Firefighters free a hose from a male snap coupling by pushing a loose ring forward into the hose's half, where it lifts the catches. This is that ring. It slides on a bare aluminium neck 76 mm in diameter and 57 mm long, between a collar 94 mm across and the coupling's 82 mm tip. The hose's half accepts nothing wider than the tip. The ring needs about 15 mm of travel, and has to be worked with wet gloves, by a push of up to 200 N. It can only be put on over the neck's rear end, which is 72 mm across before the collar is fitted. Expect grit, water and knocks; 60 a year.

The front of the ring follows the tip into the hose's half, so it gets the tip's own 82 mm. On a 76.2 mm bore, which slides on the neck with 0.1 mm all round, that leaves a wall of 2.9 mm. The bore also passes the 72 mm rear end.

Travel sets the length: 57 - 41 = 16 mm. The sleeve alone doesn't keep the ring from jamming when it is pushed on one side. With the push about 52 mm off the axis, on the flange described below, it jams once the friction passes 41 / (2 x 52) = 0.39, and dry bare aluminium on aluminium can reach 1. Grease brings that down to about 0.3, so the neck must be kept greased, and the ring pushed on both sides at once.

At the back a flange 112 mm across and 3 mm thick stands 9 mm beyond the collar so that gloved fingers can get behind it. A flange of 100 mm would be too small: its 9 mm step would face the hose, while the push comes from behind, where it would stand out by only 3 mm and its chamfer would leave a wet glove a flat of 2.5 mm for up to 200 N. At 112 mm that flat is 8.5 mm. The flange's edges are chamfered. The ring is turned from 6061-T6 hollow bar in one piece and left bare.

CAD program (OpenSCAD, mm):

```openscad
// Push ring.

$fn = 180;

COUPLING_FACE = 134;
PUSH_END = 176;
SNAP_TIP = 82;
SNAP_D = 76;
PUSH_OD = 112;  // stands 9 mm beyond the 94 mm collar, for gloved fingers that push from behind

z = COUPLING_FACE + 1;
r = SNAP_D / 2 + 0.1;

function xy(p) = [p[0], p[1]];
function toward(p, q, c) = p + c * (q - p) / norm(q - p);

// The half section of a turned piece: [r, z], or [r, z, c] for a corner with a chamfer of c.
module half_section(points) {
    n = len(points);
    polygon([
        for (i = [0 : n - 1])
            let (p = points[i], here = xy(p))
            each len(p) > 2
                ? [for (j = [i + n - 1, i + 1]) toward(here, xy(points[j % n]), p[2])]
                : [here]
    ]);
}

rotate_extrude()
    half_section([
        [r, z, 0.3],
        [PUSH_OD / 2, z, 0.5],
        [PUSH_OD / 2, z + 3, 0.5],
        [SNAP_TIP / 2, z + 3],
        [SNAP_TIP / 2, PUSH_END, 0.5],
        [r, PUSH_END, 0.3]
    ]);
```
